This bracket joins a drone's folding rear right arm to its body. Origin: pivot axis, mid-height of the arm's root; x aft, y outboard, z up; mm.

- Arm: root 13.3 square, washers to z ±6.9. Open, it points 29° aft of outboard; it folds 114° forward. Both ends need solid stops.
- Pivot: 6.96 pin from above, head 7.9 x 0.9, held by a cap with M1.6 screws at x ±6.5.
- Lower plate, top z -7: M2 screws (-13.6, -8.7), (14, -8.7); 2 mm dowels (-18.6, -7.2), (13.9, -3.7).
- Floor, underside z 5.6: M2 screws (-13.6, -18), (14, -18).
- Side wall, face y -11.4: M2 threads x -11.3 and 15.7, z 16.
- Cover panel on that wall, out to y -9.8: its edge runs at x -17.1 beside the cheek, x -15.5 beside the flange and z 19.2 above it.
- Lock pin, 7.97, at (6, -11.2); spring seat z 4.8. It drops beside a tail on the arm's root, which sweeps a radius of 11 round the pivot below z -2.65.
- Wire bush: 6 mm hole, 5 mm wall, x -6.6, z 0.3.
- Loads: 11 N lift, 130 N landing, 155 out; 0.32 N m folding.
- Outdoors; 1,000 yearly.

A landing bends the hinge with 130 N x 0.155 m = 20 N m. Between this part's cheek and the plate below, about 17 mm apart, that is 1.2 kN on each: a push inboard on the cheek, and a pull outboard on the plate. The cheek is thin and the edges of its holes see several times the mean stress, so I choose 7075-T6. Faces in three directions and two accurate bores make it a milled part.

The upper cheek is 2.8 mm thick. A boss adds 3.2 mm round the pivot, so the pin bears on 5 mm of bore: 1,200 / (7 x 5) = 34 MPa. A small rib ties the cheek to a 1.8 mm flange on the side wall, and a gusset slopes from the boss to the outer part of the cheek.

Two blocks under the cheek reach down to the lower plate. They take its screws and dowels, and their flanks are the arm's stops. The pivot and the 8 mm lock guide are reamed in one set-up, because their spacing decides how the arm locks.

The part in CadQuery (millimetres):

```python
"""Rear right bracket, in the drone's own coordinates: x aft, y to the right, z up.

The pivot, which is the brief's origin, stands at (85.3, 44, 54). The left bracket is drawn first, then mirrored.
"""

import math
import cadquery as cq

PITCH = {1.6: 0.35, 2: 0.4, 2.5: 0.45}  # ISO metric coarse
TAP_DRILL = {1.6: 1.25, 2: 1.6, 2.5: 2.05}
CLEAR = {1.6: 1.8, 2: 2.2, 2.2: 2.4, 2.5: 2.7}  # ISO 273: fine for M2 and M2.5, medium for M1.6; 2.2 is for thread-forming screws
TAIL_X = 105.3
FLOOR_Z = (59.6, 60.6)
FRAME_W = (30.1, 32.6)
FORK = 14
CHEEK_T = 2.8
BOSS_H = 3.2
BOSS_SIZE = (20, 10)
CAP_SCREW_X = 6.5
KNUCKLE = 13.3
PIVOT_D = 7
PIN_HEAD_ROOM = (8.3, 1)
LOCK_R = 12.7
LOCK_D = 8
LOCK_GUIDE_Z = (-1.8, 4.8)
LOCK_LUG_D = 11.2
DOWEL = (2, 3)
DOWEL_FIT = 2.05
PLATE_DOWEL_IN = DOWEL[1] / 2
REAR_X, REAR_W, REAR_Z = 85.3, 44, 54
REAR_SWEEP, REAR_FOLD = 29, -114
WAY_D = 6
WAY_L = 5
REAR_WAY = (78.7, REAR_Z + 0.3)
FLANGE_X, FLANGE_Z, FLANGE_T, FLANGE_SCREWS = (70, TAIL_X), 73, 1.8, [(74, 70), (101, 70)]
BLOCK_X, BLOCK_W, PLATE_SCREW_W, LEDGE_SCREW_W = (71.7, 99.3), 23.5, 35.3, 26  # the ledge screws hold the floor, and go in from above
TOE_X, TOE_W, EYE_W = (63, 64.5), 34.7, 32  # the plate's and the front block's toes
TOE_HOLLOW_X, TOE_HOLLOW_Z = 66.4, (49.2, 53)  # it leaves a rib above and a foot below
PLATE_DOWELS = [(66.7, 36.8), (99.2, 40.3)]  # they locate each rear bracket on the hinge plate
FLANGE_RIB, GUSSET_X, GUSSET_SLOPE = (1.2, 1.5, 68), (85.3, 91.3), 30
PLAN, SIDE, END = "XY", "XZ", "YZ"  # levels are z, the distance to the left, and x


def rect(u0, u1, v0, v1, r=0):
    return [(u0, v0, r), (u1, v0, r), (u1, v1, r), (u0, v1, r)]


def pad(plane, start, end, corners):
    """Extrudes an outline of corners (u, v, radius) from one level to another."""
    points = [cq.Vector(u, v) for u, v, *_ in corners]
    bends = []
    for k, corner in enumerate(corners):
        r = corner[2] if len(corner) > 2 else 0
        back = (points[k - 1] - points[k]).normalized()
        on = (points[(k + 1) % len(points)] - points[k]).normalized()
        run = r / math.tan(back.getAngle(on) / 2)
        bends.append((points[k] + back * run, points[k] + on * run, r))
    first = bends[0][1]
    outline = cq.Workplane(plane).workplane(offset=start).moveTo(first.x, first.y)
    for a, b, r in bends[1:] + bends[:1]:
        outline = outline.lineTo(a.x, a.y)
        if r:
            outline = outline.tangentArcPoint((b.x, b.y), relative=False)
    return outline.close().extrude(end - start)


def discs(plane, start, end, d, *spots):
    """Cylinders from one level to another."""
    return cq.Workplane(plane).workplane(offset=start).pushPoints(list(spots)).circle(d / 2).extrude(end - start)


def tapped(plane, start, end, size, *spots):
    """Threads from start to end; the hole is drilled two pitches further."""
    tip = end + math.copysign(2 * PITCH[size], end - start)
    return discs(plane, start, end, size, *spots).union(discs(plane, end, tip, TAP_DRILL[size], *spots))


def beside(along, across, folded=0):
    """The point in plan that lies along the left arm from its pivot, and across it (to the rear when open)."""
    heading = math.radians(REAR_SWEEP + folded * REAR_FOLD - 90)
    c, s = math.cos(heading), math.sin(heading)
    return REAR_X + along * c - across * s, -REAR_W + along * s + across * c


def lock_spot():
    """Half way between the places of the knuckle's tail, open and folded."""
    return beside(-LOCK_R, 0, 0.5)


def hinge_boss(bracket):
    """The boss, bore and cap threads in an upper cheek."""
    under = REAR_Z + FORK / 2
    top, pivot = under + CHEEK_T + BOSS_H, (REAR_X, -REAR_W)
    boss = (
        cq.Workplane(PLAN, origin=(*pivot, under + CHEEK_T))
        .rect(*BOSS_SIZE)
        .extrude(BOSS_H)
        .edges("|Z")
        .fillet(3.5)
    )
    return (
        bracket.union(boss)
        .cut(discs(PLAN, top, top - PIN_HEAD_ROOM[1], PIN_HEAD_ROOM[0], pivot))
        .cut(discs(PLAN, top, under, PIVOT_D, pivot))
        .cut(tapped(PLAN, top, top - 2.9, 1.6, *[(REAR_X + s * CAP_SCREW_X, -REAR_W) for s in (-1, 1)]))
    )


def make_rear_left_bracket():
    low, high, inner, face = REAR_Z - FORK / 2, REAR_Z + FORK / 2, FRAME_W[1], KNUCKLE / 2
    (front, back), lock, deck = BLOCK_X, lock_spot(), high + CHEEK_T
    panel_room = [(FLANGE_X[0] - 1.5, -36.6), (FLANGE_X[0], -inner - FLANGE_T - 0.3)]
    open_stop = [beside(along, face) for along in (9.3, 11)]
    fold_stop = [beside(along, -face, 1) for along in (11.3, 16.2, 20.2)]
    (rib_t, rib_out, rib_z), boss_w, flange_w = FLANGE_RIB, REAR_W + BOSS_SIZE[1] / 2, inner + FLANGE_T
    guide_low = REAR_Z + LOCK_GUIDE_Z[0]
    gusset_run = BOSS_H / math.tan(math.radians(GUSSET_SLOPE))

    bracket = (
        pad(SIDE, inner, flange_w, [(FLANGE_X[0], high), (FLANGE_X[1], high), (FLANGE_X[1], FLANGE_Z, 1), (FLANGE_X[0], FLANGE_Z, 4)])
        .union(pad(PLAN, high, deck, [*panel_room, (FLANGE_X[0], -inner), (FLANGE_X[1], -inner), (FLANGE_X[1], -37, 3), (92.5, -57, 9), (77, -57, 9), (FLANGE_X[0] - 1.5, -41, 4)]))
        .union(pad(PLAN, low, high, [(front - 3.2, -BLOCK_W, 1.5), (front + 2.8, -BLOCK_W, 1.5), *fold_stop[:2]]))
        .union(pad(PLAN, low, high, [(back - 2.5, -BLOCK_W, 1.5), (back + 3.2, -BLOCK_W, 1.5), (back + 3.2, -40, 3), *open_stop[::-1], (back - 2.5, -44.5, 5)]))
        .union(pad(PLAN, low, REAR_Z, [(front, -TOE_W), *fold_stop[1:], (TOE_X[1], -TOE_W, 1)]))
        .cut(pad(SIDE, TOE_W, REAR_W, rect(60, TOE_HOLLOW_X, *TOE_HOLLOW_Z, 1.6)))
        .cut(pad(PLAN, low, FLOOR_Z[0] - 5, rect(60, 110, -inner + 0.6, 0)))
        .union(discs(PLAN, guide_low, high, LOCK_LUG_D, lock))
        .union(pad(PLAN, guide_low, high, [(front + 1, WAY_L - EYE_W), (back - 2.4, WAY_L - EYE_W), (back - 2.4, lock[1] - 5), (lock[0], lock[1] - 5), (lock[0], -EYE_W), (front + 1, -EYE_W)]))
        .union(pad(PLAN, REAR_WAY[1] - WAY_D / 2 - 1.3, high, rect(front + 1, REAR_WAY[0] + WAY_D / 2 + 1.3, -EYE_W, WAY_L - EYE_W)))
        .cut(pad(PLAN, FLOOR_Z[0], high, rect(60, 110, -inner, 0)))
        .cut(pad(PLAN, FLOOR_Z[0], high, [(60, 0), (60, panel_room[0][1]), *panel_room, (FLANGE_X[0], 0)]))
        .union(pad(END, *GUSSET_X, [(1 - boss_w, deck), (1 - boss_w, deck + BOSS_H), (-boss_w, deck + BOSS_H), (-boss_w - gusset_run, deck)]))
        .union(pad(PLAN, deck, rib_z, rect(REAR_X - rib_t / 2, REAR_X + rib_t / 2, -flange_w - rib_out, -flange_w)))
    )
    return (
        hinge_boss(bracket)
        .cut(discs(PLAN, low, REAR_Z + LOCK_GUIDE_Z[1], LOCK_D, lock))
        .cut(discs(PLAN, low, low + PLATE_DOWEL_IN, DOWEL_FIT, *[(x, -w) for x, w in PLATE_DOWELS]))
        .cut(discs(SIDE, inner, flange_w, CLEAR[2], *FLANGE_SCREWS))
        .cut(discs(SIDE, EYE_W - WAY_L, EYE_W, WAY_D, REAR_WAY))
        .cut(tapped(PLAN, low, low + 5.8, 2, *[(x, -PLATE_SCREW_W) for x in BLOCK_X]))
        .cut(discs(PLAN, FLOOR_Z[0], FLOOR_Z[0] - 5, 2, *[(x, -LEDGE_SCREW_W) for x in BLOCK_X]))
    )


left = make_rear_left_bracket()

result = left.mirror("XZ")
```
